This is the underside of a toy robot's shoe. The robot somersaults about a cross shaft 57.7 mm above the floor, with its shoes swinging through underneath, so nothing on the sole may come further than 57.2 mm from that shaft.

Measured from the shaft, on the shoe's middle line:
- The shoe is open below. Its rim is flat at 52.4 mm down, and from 1.7 mm forward it curves up toward the toe at a radius of 63.8 mm. Outside it is about 32 mm wide and runs from 38 mm forward to 14.5 mm back. The rim is about 1.7 mm thick.
- Two bosses in the shoe, 13 mm forward and 6 mm back, end 50.4 mm down. Each has a 2.4 mm hole, 5 mm deep.
- A 3 mm LED with a 3.8 mm flange must stand upright 26 mm forward, its flange 43.3 mm down, with room for its two leads.

The same sole should fit left and right shoes. It must survive 850 mm drops. Quantity: 400,000 a year.

The toe decides the shape. A flat sole carried on to the toe would lie 53.6 mm down at 37.5 mm forward, which is 65 mm from the shaft, and it would hit the floor. So only the heel is flat, and the sole curves up at a radius of 65 mm. Its furthest point is then 56.9 mm from the shaft.

It is a 1.2 mm ABS plate, injection moulded and cemented to the ABS shoe. Its outline, 30 × 51 mm, stays 0.5 to 1 mm inside the rim, which hides the joint. It is symmetric about its middle line, so one mould serves both feet.

Two pegs of 2.3 mm reach 4 mm into the shoe's holes. They place the sole and give the cement more area. A 6 mm post carries the LED in a socket 1.5 mm deep. The flange has 0.06 mm of play there and is glued in, so the lamp is fixed before the shoe is closed. A slot through the post, 2 mm wide at the plate and 2.1 mm at the top, lets the leads out sideways. Pegs, post and slot all draw straight upward, without slides.

The model, in OpenSCAD:

```openscad
// Sole.

$fn = 96;

DRAFT = 0.7;
FAR = 60;  // beyond the whole sole
PLAY = 0.1;
SHOE = [-50, -37.9, 14, 15.4];  // z, toe, heel, half width
SHOE_FULL = 3.5;
// the toe curves up from the flat heel, and stays within 57 of the shaft
SOLE_Z = -53.6;
SOLE_R = 65;
SOLE_FLAT_Y = -1.7;
SOLE_T = 1.2;
SOLE_PEGS = [-13, 6];
PEG_D = 2.4;
PEG_L = 5;
FOOT_LED = [-26, -43.3];
LED_FLANGE = 3.8;

function growth(z0, z1, draft = DRAFT) = abs(z1 - z0) * tan(draft);

// A boss or core pin along Z: d across at its tip, and wider toward its root.
module post(d, at, tip, root) {
    wide = d / 2 + growth(tip, root);
    translate([at[0], at[1], min(tip, root)])
        cylinder(h = abs(root - tip),
                 r1 = tip < root ? d / 2 : wide,
                 r2 = tip < root ? wide : d / 2);
}

// A pocket along Z, open upward: wide by high at its tip, and wider toward its root.
module block(at, wide, high, tip, root) {
    grow = 2 * growth(tip, root);
    translate([at[0], at[1], tip])
        linear_extrude(height = root - tip, scale = [(wide + grow) / wide, (high + grow) / high])
            square([wide, high], center = true);
}

// Slope at the first point of the cubic through the first four points, spaced h apart.
function first_slope(p, h) =
    let (a = (p[1] - p[0]) / h[0],
         b = (p[2] - p[1]) / h[1],
         c = (p[3] - p[2]) / h[2],
         ab = (b - a) / (h[0] + h[1]),
         bc = (c - b) / (h[1] + h[2]),
         abc = (bc - ab) / (h[0] + h[1] + h[2]))
    a - ab * h[0] + abc * h[0] * (h[0] + h[1]);

// Slopes of the closed cubic through points p, spaced h apart, by relaxation; the first slope stays.
function slopes(p, h, m, rounds = 40) =
    rounds == 0 ? m :
    let (n = len(p))
    slopes(p, h, [
        for (i = [0 : n - 1])
            let (b = (i + n - 1) % n, f = (i + 1) % n,
                 back = (p[i] - p[b]) / h[b],
                 ahead = (p[f] - p[i]) / h[i])
            i == 0 ? m[0] :
            (3 * (h[i] * back + h[b] * ahead) - h[i] * m[b] - h[b] * m[f]) / (2 * (h[b] + h[i]))
    ], rounds - 1);

// A smooth closed curve through points p, with a number of steps between each two.
function spline(p, steps = 16) =
    let (n = len(p),
         h = [for (i = [0 : n - 1]) norm(p[(i + 1) % n] - p[i])],
         start = first_slope(p, h),
         m = slopes(p, h, [for (i = [0 : n - 1]) i == 0 ? start : [0, 0]]))
    [
        for (i = [0 : n - 1], k = [0 : steps - 1])
            let (f = (i + 1) % n, u = k / steps, v = 1 - u)
            p[i] * (1 + 2 * u) * v * v + p[f] * u * u * (3 - 2 * u)
                + h[i] * (m[i] * u * v * v - m[f] * u * u * v)
    ];

function bent(v, full) = sign(v) * pow(abs(v), 2 / full);

// A closed section with half axes a and b: an ellipse if full is 2.
module oval(a, b, full) {
    turns = [for (k = [0 : 19]) 18 * (k + 0.5)];
    polygon(spline([for (t = turns) [a * bent(sin(t), full), b * bent(cos(t), full)]]));
}

// All that lies more than lift above the underside of the soles.
module above_sole(lift, curve = SOLE_R) {
    r = curve - lift;
    z = curve + SOLE_Z;
    steps = 100;
    toe = [
        for (k = [0 : steps])
            let (t = 220 + 50 * k / steps)
            [SOLE_FLAT_Y + r * cos(t), z + r * sin(t)]
    ];
    rotate([90, 0, 90])
        linear_extrude(height = 4 * FAR, center = true)
            polygon(concat(toe, [[FAR, z - r], [FAR, 0], [toe[0][0], 0]]));
}

module sole() {
    toe = SHOE[1];
    heel = SHOE[2];
    half = SHOE[3];
    y = FOOT_LED[0];
    z = FOOT_LED[1];
    difference() {
        intersection() {
            difference() {
                translate([0, (toe + heel) / 2, -FAR])
                    linear_extrude(height = FAR - 40)
                        oval(half - 0.4, (heel - toe) / 2 - 0.4, SHOE_FULL);
                difference() {
                    above_sole(SOLE_T);
                    for (at = SOLE_PEGS)
                        post(PEG_D - PLAY, [0, at], SOLE_Z + SOLE_T + PEG_L + 1, -FAR);
                    post(LED_FLANGE + 2.2, [0, y], z + 1.5, -FAR);
                }
            }
            above_sole(0);
        }
        post(LED_FLANGE + 0.06, [0, y], z, z + 2);
        // slot for its leads
        intersection() {
            block([0, y], 10, 1.8, -FAR + 5, z + 2);
            above_sole(SOLE_T + 0.2);
        }
    }
}

sole();
```
